Design the driven shaft of a roller that pulls plant stems. Measure along the shaft from the roller's middle, positive towards the motor.

- Roller: bore 30 mm, from -35 to 35, for an 8 x 7 x 50 key.
- Two 6205 bearings (25 bore, 15 wide), inner faces at ±70.1, pressed on.
- Gear: bore 25, from -118.4 to -86.4, for an 8 x 7 x 28 key.
- Gearmotor: hollow shaft, bore 25, from 93 to 203, for an 8 x 7 x 50 key, with its own set screw; closed at its far end.
- A wall stands at -132.

Roller and gear must be held endways on the shaft.

It turns at 113 rpm and reverses. The motor puts in 116 N·m at peak; half leaves at the roller and half at the gear. The roller is pressed with up to 4.1 kN and pulled with 0.9 kN. The gearmotor hangs on the shaft; its weight and torque arm load it with up to 1.3 kN.

Sap and alcohol reach it. 300 a year.

Sap and alcohol rule out bare carbon steel, so I use stainless 303, which turns well. It is turned, the keyways are milled and the bearing seats ground.

The diameter steps down outward. The middle is 29.97 mm, a slip fit in the roller, and ends in shoulders at ±70.1 that locate the bearings. The seats are 25.01 for a press fit. Beyond them the shaft drops to 24.97, so that bearings, gear and gearmotor slide on freely.

Circlip grooves at ±35 hold the roller, those at ±85.1 the bearings, and one at -118.4 the gear. No threads are needed.

All three keyways are 4 mm deep and in line. The drive keyway is the weakest place in torsion: with 21 mm of sound diameter, 116 N·m gives 64 MPa, about half of what this steel bears in shear.

The ends lie at -124, 8 mm short of the wall, and at 200, just inside the gearmotor's closed end.

The part in CadQuery (millimetres):

```python
"""Lower shaft."""

import cadquery as cq

NIP_X = -16
SCREW_X = 73.5
SIDE_T = 16
BEARING_BORE = 25
BEARING_W = 15
BLOCK_LIP = 4.5
END_FLOAT = 0.1
ROLLER_L = 124
RECESS = 27
SEAT_D, SLIP, GRIP = 30, 0.03, 0.01
CORE_CLIP, END_CLIP = (28.6, 1.6, 1.5), (23.9, 1.3, 1.2)  # DIN 471, 30 and 25: groove, its width, and the ring's thickness
KEY_W = 8
KEY_H = 7
KEY_SINK = 4
LONG_KEY = 50
SHORT_KEY = 28
GEAR_L = 32
GEAR_END = -124
DRIVE_END = 200
MOTOR_X = 140
SIDE_IN = SCREW_X - SIDE_T / 2
CORE_END = ROLLER_L / 2 - RECESS
LOWER_SHOULDER = SIDE_IN + BLOCK_LIP + END_FLOAT
GEAR_FACE, DRIVE_KEY = BEARING_W + END_CLIP[1], MOTOR_X - NIP_X  # from a shoulder, and from the middle


def shaft_steps(end, shoulder):
    """Diameter and reach of each step, from the middle outward."""
    return [(SEAT_D - SLIP, shoulder), (BEARING_BORE + GRIP, shoulder + BEARING_W), (BEARING_BORE - SLIP, end)]


def grooves(way, shoulder):
    """Inner edge and circlip, on one half of a shaft: for the core, the bearing and, on the left, the gear."""
    return [(CORE_END, CORE_CLIP), (shoulder + BEARING_W, END_CLIP)] + (way < 0) * [(shoulder + GEAR_FACE + GEAR_L, END_CLIP)]


def keyways(shoulder, driven):
    """Middle, length and shaft diameter."""
    return [(0, LONG_KEY, SEAT_D), (-shoulder - GEAR_FACE - GEAR_L / 2, SHORT_KEY, BEARING_BORE)] + driven * [(DRIVE_KEY, LONG_KEY, BEARING_BORE)]


end = DRIVE_END
shoulder = LOWER_SHOULDER
driven = True

bar = cq.Workplane("XY")
for reach, way in ((end, 1), (-GEAR_END, -1)):
    for d, length in shaft_steps(reach, shoulder):
        bar = bar.union(cq.Workplane("XY").circle(d / 2).extrude(way * length))
bar = bar.faces("<Z or >Z").edges().chamfer(1)

for s in (-1, 1):
    for z, (d, width, _) in grooves(s, shoulder):
        bar = bar.cut(cq.Workplane("XY", origin=(0, 0, s * z)).circle(SEAT_D).circle(d / 2).extrude(s * width))

for z, length, d in keyways(shoulder, driven):
    bar = bar.cut(
        cq.Workplane("YZ", origin=(d / 2 - KEY_SINK, 0, z)).slot2D(length, KEY_W, 90).extrude(KEY_H)
    )

result = bar
```
